- Encloses a contactor's magnet and joins its mounting plate to its upper housing. Datum: centre of the underside, z up.
- Plate: four 3.5 x 13 mm thread-forming screws from beneath at (±27, ±29.5), through 1.5 mm of steel.
- Upper housing: 77.8 x 96 mm, joint at z 52.7, with a lip 71.4 x 89.6 mm reaching 2.5 mm down. Its four screw bosses end at (±29.5, ±38.5), z 48.5; the screws come from below.
- Coil: top flange 64 x 49.8 mm at z 33.5, pushed up with about 100 N, and with about 190 N more for a moment as the magnet closes on 240 V. Hold it down and centred.
- Armature, 22 x 74 mm, travels 6 mm; its back moves from z 51 to 45. Carrier cheeks beside it, outer faces at x ±14.5 and 15 mm wide, need guiding. A leaf 10 mm wide sticks out of them to x ±17.3 and travels with them.
- Return springs, 9 mm across, pass at x ±26.7.
- A terminal panel slides up into the near wall: 63 mm wide to z 35.3, 40.6 to z 36.2, 24 to z 40. Its rim, 71.2 mm wide and 2 mm thick, runs behind that wall up to z 40.8 and needs backing.
- Air to 65 °C, live parts near. 50,000 a year.

Everything here hangs from one level, so I put a 2.5 mm deck at z 41 inside a 3 mm wall, which draft thins to 2.1 mm at the foot. It carries the upper housing's seats above and the coil's ribs below. The material is PBT with 30% glass, flame rated, injection moulded and parted at the top rim with 0.6° of draft.

The deck has a cross-shaped opening: 29 x 78 mm for the armature and 65.4 x 18 mm for the cheeks and springs. Four corner guides, 7.5 mm tall, stand at the crossing and leave the cheeks 0.3 mm.

Columns run from the deck down to the plate, so the screws clamp on solid supports. Each has a 3.1 mm pilot hole below and is cored from above, which keeps its wall at 2 to 2.7 mm.

Ribs under the deck end at z 33.5 and take the coil's upward push. Their outer ends reach 5 mm lower and centre the flange sideways. The near wall has a stepped window, open at the bottom, with 0.3 mm round the panel and 1.1 mm above its middle step, where the terminals pass.

The part in CadQuery (millimetres):

```python
"""Lower housing. Its underside is at z 8 here, so heights are 8 mm more than in the brief."""

from math import radians, tan
import cadquery as cq

WIDTH, LENGTH, CORNER, WALL = 77.8, 96, 1.2, 3
BASE = 8
SEAM = 60.7
PITCH = 26.7
DRAFT, PLAY = 0.6, 0.2
SHORT_SCREW = 13
PILOT_D, CLEAR_D, BOSS_D = 3.1, 3.9, 8
PLATE_SCREW = (27, 29.5)
LAMINATION_T, LAMINATIONS = 0.5, 44
STACK = LAMINATION_T * LAMINATIONS
CENTRE_LEG, COIL_WINDOW, OUTER_LEG, YOKE = 20, 16, 11, 10
MAGNET_L = CENTRE_LEG + 2 * (COIL_WINDOW + OUTER_LEG)
CORE_Z = 10
BOBBIN_Z = CORE_Z + YOKE
BOBBIN_H = 21.5
WING_W = 64
BOBBIN_TOP = BOBBIN_Z + BOBBIN_H
DECK, DECK_T = 49, 2.5
HOUSING_SCREW, JOINT_Z = (29.5, 38.5), 56.5
PANEL_FACE, PANEL_W, PANEL_SHOULDER, PANEL_TOP = -47.7, 63, 43.3, 48
PANEL_BACK = PANEL_FACE + WALL
RIM_T = 2
TERMINAL_X = 16.3
TERMINAL_W = 8
TERMINAL_TOP = 45
TOWER_L = 15
CHEEK_T = 3
CHEEK_X = STACK / 2 + 0.5
LEAF_W = 10


def up(z):
    return cq.Workplane("XY", origin=(0, 0, z))


def down(z):
    return cq.Workplane(cq.Plane((0, 0, z), (-1, 0, 0), (0, 0, -1)))


def lean(height):
    """How far a drafted wall leans over this height."""
    return height * tan(radians(DRAFT))


def four(x, y):
    return [(sx * x, sy * y) for sy in (-1, 1) for sx in (-1, 1)]


def rounded(width, length, radius):
    return cq.Sketch().rect(width, length).vertices().fillet(radius)


def panel_window(gap):
    """The stepped window of the coil panel, with a gap around the panel."""
    side, step, crown = PANEL_W / 2 + gap, TERMINAL_X + TERMINAL_W / 2 + gap, TERMINAL_X - TERMINAL_W / 2 - 0.3 + gap
    shoulder, bed = PANEL_SHOULDER + gap, TERMINAL_TOP + gap
    corners = [(side + lean(10), BASE), (side - lean(shoulder - BASE - 10), shoulder), (step + lean(2), shoulder),
               (step, bed), (crown, bed), (crown - lean(4), PANEL_TOP + gap)]
    return (
        cq.Workplane("XZ", origin=(0, PANEL_BACK, 0))
        .polyline(corners + [(-x, z) for x, z in reversed(corners)])
        .close()
        .extrude(2 * WALL)
        .edges("|Y").edges(">Z").fillet(1 + gap)
        .edges("|Y")
        .filter(lambda e: abs(e.Center().z - shoulder) < 0.01 and abs(e.Center().x) > step + 1)
        .fillet(1.3 + gap)
    )


rim, wall_x = SEAM - PLAY, WIDTH / 2 - WALL
housing = down(rim).placeSketch(rounded(WIDTH, LENGTH, CORNER + 0.6)).extrude(rim - BASE, taper=DRAFT)

# Rooms above and below the deck
housing = housing.cut(
    down(rim)
    .placeSketch(rounded(WIDTH - 2 * WALL, LENGTH - 2 * WALL, CORNER))
    .extrude(rim - DECK - DECK_T, taper=DRAFT)
).cut(
    up(BASE)
    .placeSketch(rounded(WIDTH - 2 * WALL + 0.7, LENGTH - 2 * WALL + 0.7, CORNER))
    .extrude(DECK - BASE, taper=DRAFT)
)
housing = housing.cut(panel_window(0.3))

# Opening for armature, cheeks and return springs
cross = (
    up(DECK).rect(STACK + 7, MAGNET_L + 4).extrude(DECK_T)
    .union(up(DECK).rect(2 * PITCH + 12, TOWER_L + 3).extrude(DECK_T))
    .edges("|Z").fillet(1.5)
)
housing = housing.cut(cross)

# Corner guides in which the carrier's cheeks run
x, y = CHEEK_X + CHEEK_T + 0.3, TOWER_L / 2 + 0.3
guide = [(CHEEK_X + 0.8, y), (x, LEAF_W / 2 + 0.8)]
for x0, y0 in guide:
    width, length = x + WALL - x0, y + WALL - y0
    places = four(x0 + width / 2, y0 + length / 2)
    housing = housing.union(
        up(DECK + DECK_T).pushPoints(places).rect(width, length).extrude(JOINT_Z - DECK - DECK_T, taper=DRAFT)
    ).union(up(DECK).pushPoints(places).rect(width, length).extrude(DECK_T))

# Columns for the plate screws, their ties, and ribs behind the panel
housing = (
    housing
    .union(
        down(DECK).pushPoints(four(*PLATE_SCREW))
        .circle(BOSS_D / 2 + lean(DECK - BASE)).extrude(DECK - BASE, taper=DRAFT)
    )
    .union(
        down(DECK).pushPoints(four(wall_x - 3, PLATE_SCREW[1]))
        .rect(9, 2.2).extrude(DECK - BASE, taper=DRAFT)
    )
    .union(
        down(DECK).pushPoints([(s * (wall_x - 0.5), PANEL_BACK + RIM_T + PLAY + 1.2) for s in (-1, 1)])
        .rect(4, 2.4).extrude(DECK - BASE, taper=DRAFT)
    )
)

# Ribs that hold the bobbin down and centre it
housing = housing.union(
    down(DECK).pushPoints(four(wall_x - 9, 14)).rect(20, 2.2).extrude(DECK - BOBBIN_TOP, taper=DRAFT)
).union(
    down(BOBBIN_TOP).pushPoints(four(WING_W / 2 + PLAY + 2.3, 14)).rect(4.6, 1.8).extrude(5, taper=DRAFT)
)

# Seats for the upper housing, and screw holes
housing = (
    housing
    .union(
        up(DECK + DECK_T).pushPoints(four(*HOUSING_SCREW))
        .circle(BOSS_D / 2).extrude(JOINT_Z - DECK - DECK_T, taper=DRAFT)
    )
    .cut(up(DECK).pushPoints(four(*HOUSING_SCREW)).circle(CLEAR_D / 2).extrude(JOINT_Z - DECK))
    .cut(
        down(DECK + DECK_T).pushPoints(four(*PLATE_SCREW))
        .circle(2.4).extrude(DECK + DECK_T - BASE - SHORT_SCREW, taper=DRAFT)
    )
    .cut(up(BASE).pushPoints(four(*PLATE_SCREW)).circle(PILOT_D / 2).extrude(SHORT_SCREW, taper=DRAFT))
)

result = housing
```
